A humanoid robot's left foot doesn't move. It stands on the floor and props the robot, and this part holds it rigidly to the shin. A flat plate on the shin and a flat cheek on the foot face each other 38 mm apart, the cheek on the robot's left, the outer side. The plate's M4 screws are on a 34 mm circle and enter by 6.5 mm; the cheek's are on a 26 mm circle and enter by 6.3 mm. There are four at each end, in a square, and they pass through 4.5 mm holes in plate and cheek. One square is in line with the shin, which leans 19° from the vertical with the knee behind the ankle; the other is in line with the level sole. The floor may push with 100 N, 190 mm ahead of the ankle. The plate is 44 mm wide. Only 12 are needed a year.

Two parallel faces and two screw circles round one axis make this a turned piece. It is a plain ring of 6061-T6, 38 mm long, faced at both ends so that the foot sits square to the shin.

The outside is 44 mm, as wide as the plate. That leaves 3 mm of metal outside the threads of the larger circle. The 14 mm bore saves weight and stays 4 mm clear of the threads of the smaller circle.

The floor's push makes 100 × 0.19 = 19 N m. On the 26 mm circle that is 19 / 0.013 / 4 = 365 N for each M4 screw, about 40 MPa in shear even without friction.

All threads are blind, tapped from their own end. The two squares are turned 19° against each other, which sets the sole level but for the screws' play. They have 0.25 mm all round in their 4.5 mm holes, so the foot can turn by 0.25 / 17 + 0.25 / 13 = 0.034, or 1.9°, either way. That is about 6 mm at 190 mm ahead of the ankle, so the sole must be held level while the screws are tightened.

The part in build123d (millimetres):

```python
"""Ankle spacer. The right ankle has an actuator in its place, after whose case and output the holes are named. z runs from the shin's plate to the foot's cheek."""

import math
from collections import namedtuple
from build123d import *

SHIN_RAKE = 19
LEG_PLATE = 9.53
ANKLE_L = 38
ANKLE_PCD = 34


def polar(radius, angle, z=0):
    return Vector(radius * math.cos(math.radians(angle)), radius * math.sin(math.radians(angle)), z)


def turned(*corners):
    """A ring about z from the corners (r, z[, chamfer]) of its section."""
    points = []
    for k, (r, z, *edge) in enumerate(corners):
        for other in (corners[k - 1], corners[(k + 1) % len(corners)]) if edge else [None]:
            points.append(Vector(r, 0, z) + ((Vector(other[0] - r, 0, other[1] - z).normalized() * edge[0]) if other else Vector()))
    return Solid.revolve(Face(Wire.make_polygon(points)), 360, Axis.Z)


def ring(inner, outer, z0, z1, edge=0.2):
    return turned((inner / 2, z0, edge), (outer / 2, z0, edge), (outer / 2, z1, edge), (inner / 2, z1, edge))


X = Vector(1, 0, 0)
Y = Vector(0, 1, 0)
PITCH = {1.6: 0.35, 2: 0.4, 2.5: 0.45, 3: 0.5, 4: 0.7, 5: 0.8, 6: 1, 8: 1.25, 10: 1.5}
CORE = {1.6: 1.25, 2: 1.6, 2.5: 2.05, 3: 2.5, 4: 3.3, 5: 4.2, 6: 5, 8: 6.8, 10: 8.5}
Hole = namedtuple("Hole", "at along d depth through tap thread sink bore ream", defaults=(True, 0, 0, 0, None, False))


def tapped(at, along, m, length, through=False):
    """A tapped hole through that thickness, or a blind one for a screw that goes in by that length."""
    if through:
        return Hole(Vector(at), Vector(along), CORE[m], length, True, m, length)
    thread = round(length + 1.5 * PITCH[m] + 0.15, 1)
    return Hole(Vector(at), Vector(along), CORE[m], round(thread + 1.5 * PITCH[m] + 0.15, 1), False, m, thread)


def drill(holes, sculpted=False):
    """Cuts the holes from the part being built. A blind one ends in the drill's point. sculpted: through a lofted skin, as splines."""
    for h in holes:
        r = (h.tap or h.d) / 2
        steps = [(h.sink / 2 + 1.5, -1.5), (r, h.sink / 2 - r)] if h.sink else [(h.bore[0] / 2, 0), (h.bore[0] / 2, h.bore[1]), (r, h.bore[1])] if h.bore else [(r, 0)]
        if h.through:
            steps += [(r, h.depth), (0, h.depth)]
        else:
            steps += [(r, h.thread), (h.d / 2, h.thread)] * bool(h.tap) + [(h.d / 2, h.depth), (0, h.depth + 0.3 * h.d)]
        cutter = turned((0, steps[0][1]), *steps)
        add(Plane(h.at, z_dir=h.along) * (cutter.transform_geometry(Matrix()) if sculpted else cutter), mode=Mode.SUBTRACT)


def circle_of(pcd, z=0, angles=range(0, 360, 60)):
    return [polar(pcd / 2, a, z) for a in angles]


def point(frame, *p):
    return (frame * Pos(*p)).position


def heading(frame, way):
    return point(frame, way) - frame.position


def framed(at, z, x=None):
    return Location(Plane(at, x_dir=x, z_dir=z))


ANKLE_FACE = ANKLE_L - LEG_PLATE / 2


def ankle_screws(y, pcd=ANKLE_PCD):
    return [Vector(p.X, y, p.Y) for p in circle_of(pcd, 0, range(45, 360, 90))]


def ankle_case_holes():
    return [tapped(p, -Y, 4, 6.5) for p in ankle_screws(LEG_PLATE / 2)]


def ankle_output_holes():
    return [tapped(p, Y, 4, 6.3) for p in ankle_screws(-ANKLE_FACE, 26)]


SPACER_AT = framed((0, LEG_PLATE / 2, 0), -Y, X)


def ankle_spacer_holes():
    holes = [*ankle_case_holes(), *(h._replace(at=point(Rot(0, 90 - SHIN_RAKE, 0), h.at)) for h in ankle_output_holes())]
    return [h._replace(at=point(SPACER_AT.inverse(), h.at), along=heading(SPACER_AT.inverse(), h.along)) for h in holes]


with BuildPart() as spacer:
    add(ring(14, 44, 0, ANKLE_L, 0.5))
    drill(ankle_spacer_holes())

result = spacer.part
```
